- Seals the lid of a robot joint against grinding dust and splashes, to IP54.
- Housing rim: a round wall, 151 mm outside and 143 mm inside, cut off at a slope of 20 degrees.
- Lid: moulded plastic, with an edge about 4 mm wide that follows the same slope. When screwed down it stands 2.15 mm from the rim.
- The lid is held by six small screws inside the joint, which pull along the housing's axis.
- It is opened for service, sometimes with the joint hanging on its side; the seal must not fall out.
- 400 a year.

A round wall cut at 20 degrees has an oval rim, so a round ring wouldn't follow it. The gasket is a flat oval instead. Outside it measures 151 mm one way and 151 / cos 20° = 160.7 mm the other; inside, 143 and 152.2 mm. It covers the rim's full width, a little over 4 mm.

Small screws and a plastic lid can't press hard, and a moulded edge isn't perfectly flat. Soft closed-cell foam suits both. At 3.18 mm thick it is squeezed to 2.15 mm, by about a third, which takes up unevenness without bowing the lid.

It is cut flat from self-adhesive sheet, so it needs no mould. The adhesive keeps it on the sloping rim while the lid is off.

CAD program (build123d, mm):

```python
"""Large lid gasket."""

from dataclasses import dataclass
from math import cos, radians, sin
from build123d import *

@dataclass(frozen=True)
class Size:
    """One size of joint. z runs from the output toward the lid, x toward the side port; the two axes cross at the origin."""

    name: str
    r: float  # housing
    wall: float
    out: float  # origin to the output's coupling
    port: float  # origin to the side port's coupling
    rim_z: float  # middle of the sloping rim
    top: float  # top of the lid
    lid_edge: float
    flange_r: float  # coupling: V-flange, its neck, bore and land
    neck_r: float
    bore_r: float
    land: float
    band: float  # width of the band over a coupling
    clamp_screw: tuple  # thread, length, distance from the axis
    gear: int  # strain wave size; its casing and bolt circles are built to order
    gear_r: float
    pitch_r: float
    race_r: float
    roller: float
    gear_z: float  # underside of the crossed roller bearing
    race_w: float
    cup: float
    spline_w: float
    gear_screw: tuple  # thread, length, circle radius, count
    output_screw: tuple
    stator_r: float  # frameless motor
    gap_r: float
    stack: float
    end_turns: float
    bearing: tuple  # name, bore, outside, width
    circlip: tuple  # DIN 471: groove diameter, thickness, width
    clutch_n: float  # force on the brake star
    tube_r: float  # wire tube
    ring_r: float  # encoder rings
    post_r: float  # standoffs that carry plate, board and lid
    post_angles: tuple
    lid_post: float
    window: float  # cable window between port and lid room
    plugs: tuple  # room for the bus plug and the motor plug
    motor_peg: float  # from the mouth of the motor's socket to its locating peg, if it has one
    grams: tuple  # gear unit, stator, magnet ring
    motor_nm: tuple  # lasting and peak
    seal_r: float  # land of the grease seal on the motor shaft
    spoke: float  # root of a brake star's spoke
    bus_d: float  # the bus wires, gripped

    shell = property(lambda s: s.band / 2)  # coupling plane to the shoulder of the piece behind it
    port_r = property(lambda s: s.r - 1)
    room_r = property(lambda s: s.r - s.wall)
    seat_z = property(lambda s: s.gear_z + s.race_w + s.cup)  # the gear unit's seat in the housing
    stack_z = property(lambda s: s.seat_z + 2 + s.end_turns)
    web_under = property(lambda s: s.stack_z + s.stack + s.end_turns + 1)
    web_z = property(lambda s: s.web_under + s.bearing[3] + 2)
    journal_r = property(lambda s: s.bearing[1] / 2)
    bearing_r = property(lambda s: s.bearing[2] / 2)
    front_z = property(lambda s: s.gear_z + 1.5)
    spigot_r = property(lambda s: s.bearing_r + 3)
    yoke_r = property(lambda s: s.gap_r - 4)
    pin_r = property(lambda s: s.stator_r + 5)
    star_z = property(lambda s: s.web_z + PIN_STROKE)
    clutch_z = property(lambda s: s.star_z + STAR_T + LINING_T + TAB_WASHER_T)
    clip_z = property(lambda s: s.clutch_z + CLUTCH_SPRING[0] + TAB_WASHER_T - CLIP_PLAY)
    shaft_end = property(lambda s: s.plate_z - HEAD_T - RING_GAP)
    ring_z = property(lambda s: s.plate_z + PLATE_T + HEAD_T + RING_GAP)  # face of the output's encoder ring
    plate_z = property(lambda s: s.web_z + PLATE_POST)
    board_z = property(lambda s: s.plate_z + PLATE_T + BOARD_POST)
    board_r = property(lambda s: s.post_r + 4)
    lid_seat = property(lambda s: s.board_z + BOARD_T + s.lid_post + LID_WALL)
    window_z = property(lambda s: (s.stack_z + s.stack - 4, s.bore_r - 4))
    posts = property(lambda s: [polar(s.post_r, a) for a in s.post_angles])
    dowels = property(lambda s: circle_of(s.post_r, 2, PLATE_DOWEL_ANGLE))
    tube_seat_r = property(lambda s: s.tube_r + 0.25)


LARGE = Size("Large", r=75.5, wall=4, out=88, port=88, rim_z=55, top=97, lid_edge=13,
             flange_r=62, neck_r=58, bore_r=51, land=3, band=16, clamp_screw=(5, 20, 67),
             gear=32, gear_r=70, pitch_r=40, race_r=52.5, roller=6.5, gear_z=-77, race_w=16, cup=32, spline_w=14,
             gear_screw=(5, 50, 64.5, 12), output_screw=(6, 20, 41, 10),
             stator_r=50, gap_r=34, stack=28, end_turns=5, bearing=("6805", 25, 37, 7), circlip=(23.9, 1.2, 3), clutch_n=500, tube_r=8.5, ring_r=36,
             post_r=66, post_angles=(30, 90, 150, 210, 270, 330), lid_post=35, window=34, plugs=(10, 13), motor_peg=0, grams=(2700, 850, 210), motor_nm=(4.2, 11),
             seal_r=17.5, spoke=12, bus_d=3.3)
RIM_SLOPE = 20
LID_WALL = 2.2
GASKET_T = 3.18  # closed-cell foam, squeezed by a third
STAR_T = 1.52
LINING_T = 0.7
CLUTCH_SPRING = (2, 5)  # fitted and free height
TAB_WASHER_T = 0.91
CLIP_PLAY = 0.1
PIN_STROKE = 2.5
HEAD_T = 2.5
RING_GAP = 0.5
PLATE_POST = 18
PLATE_T = 2.28
PLATE_DOWEL_ANGLE = 100
BOARD_POST = 10
BOARD_T = 1.6
CUT = Mode.SUBTRACT


def polar(r, angle):
    return r * cos(radians(angle)), r * sin(radians(angle))


def circle_of(r, count, first=0):
    return [polar(r, first + 360 * k / count) for k in range(count)]


def gasket_radii(s):
    return s.r, s.room_r


s = LARGE

outer, inner = gasket_radii(s)
with BuildPart() as part:
    with BuildSketch():
        Ellipse(outer / cos(radians(RIM_SLOPE)), outer)
        Ellipse(inner / cos(radians(RIM_SLOPE)), inner, mode=CUT)
    extrude(amount=GASKET_T)

result = part.part
```
